A stainless tube, 19 mm outside and 17 mm inside, hangs from the load cell of a fish scale. This part joins the two. Datum: the tube's upper end.

Above the tube is the load cell's flat underside, with a reamed socket 12.00 mm across and 12 mm deep, chamfered 0.5 mm at its mouth. An M4 screw crosses the socket 6 mm from its mouth, through 4.3 mm clearance holes in 2 mm walls.

Inside the tube a compression spring, 15 mm outside and 12.6 mm inside, pushes up against this part with up to 22.5 N. Its seat should lie no more than 6 mm down the tube.

The joint carries 368 N straight down, and 100 N sideways applied 125 mm below the datum, without slack that would upset the reading. Water gets into the tube from below and must not reach the load cell. We need 30,000 a year.

Side load decides the shape. 100 N acting about 128 mm below the socket is 12.8 N·m, too much to leave to one M4 screw. So a solid shank, 11.96 mm across and 11.5 mm long, fills the socket with 0.04 mm of play. It bends at 12,800 / 168 = 76 MPa, which 304 stainless stands. The cross screw, in a tapped hole 6 mm above the collar, only has to hold the shank in and take up its play.

Below the shank a collar, 19 mm across and 2.5 mm thick, matches the tube's outside. It gives the load cell a flat shoulder and the tube an edge to weld to. The weld runs all round, so it also seals. A 16.8 mm spigot reaches 4 mm into the tube, centres the part for welding and seats the spring.

All of it is round, so it is turned from bar in one set-up, then cross-drilled and tapped. A 0.8 mm chamfer leads the shank in.

CAD program (CadQuery, mm):

```python
"""Plug. It is welded into the tube, which it seals. Its shank fits the load cell's socket.

Origin on the spigot's lower face, 4 mm below the tube's upper end; Z points up.
"""

import cadquery as cq

TUBE_D, TUBE_Z = 19, 32
TUBE_L = 97
SEAT_Z = 166.5
M4 = 4
BEAM_H = 10
BEAM_SLIT = 3
TOP_ARM = 7
FOOT_ARM = 12
SOCKET_D = 12
SHANK_D, SHANK_L, SHANK_CHAMFER, PLUG_COLLAR, PLUG_D, PLUG_L = SOCKET_D - 0.04, 11.5, 0.8, 2.5, 16.8, 4
ARM_UP = BEAM_H / 2 + BEAM_SLIT
BEAM_Z = SEAT_Z - TOP_ARM - ARM_UP
CROSS_Z = BEAM_Z - ARM_UP - FOOT_ARM / 2
PLUG_Z = TUBE_Z + TUBE_L - PLUG_L

plug = (
    cq.Workplane("XY")
    .circle(PLUG_D / 2)
    .extrude(PLUG_L)
    .faces(">Z")
    .workplane()
    .circle(TUBE_D / 2)
    .extrude(PLUG_COLLAR)
    .faces(">Z")
    .workplane()
    .circle(SHANK_D / 2)
    .extrude(SHANK_L)
    .faces(">Z")
    .edges()
    .chamfer(SHANK_CHAMFER)
)
cross_hole = (
    cq.Workplane("XZ", origin=(0, 0, CROSS_Z - PLUG_Z))
    .circle(M4 / 2)
    .extrude(TUBE_D, both=True)
)

result = plug.cut(cross_hole)
```
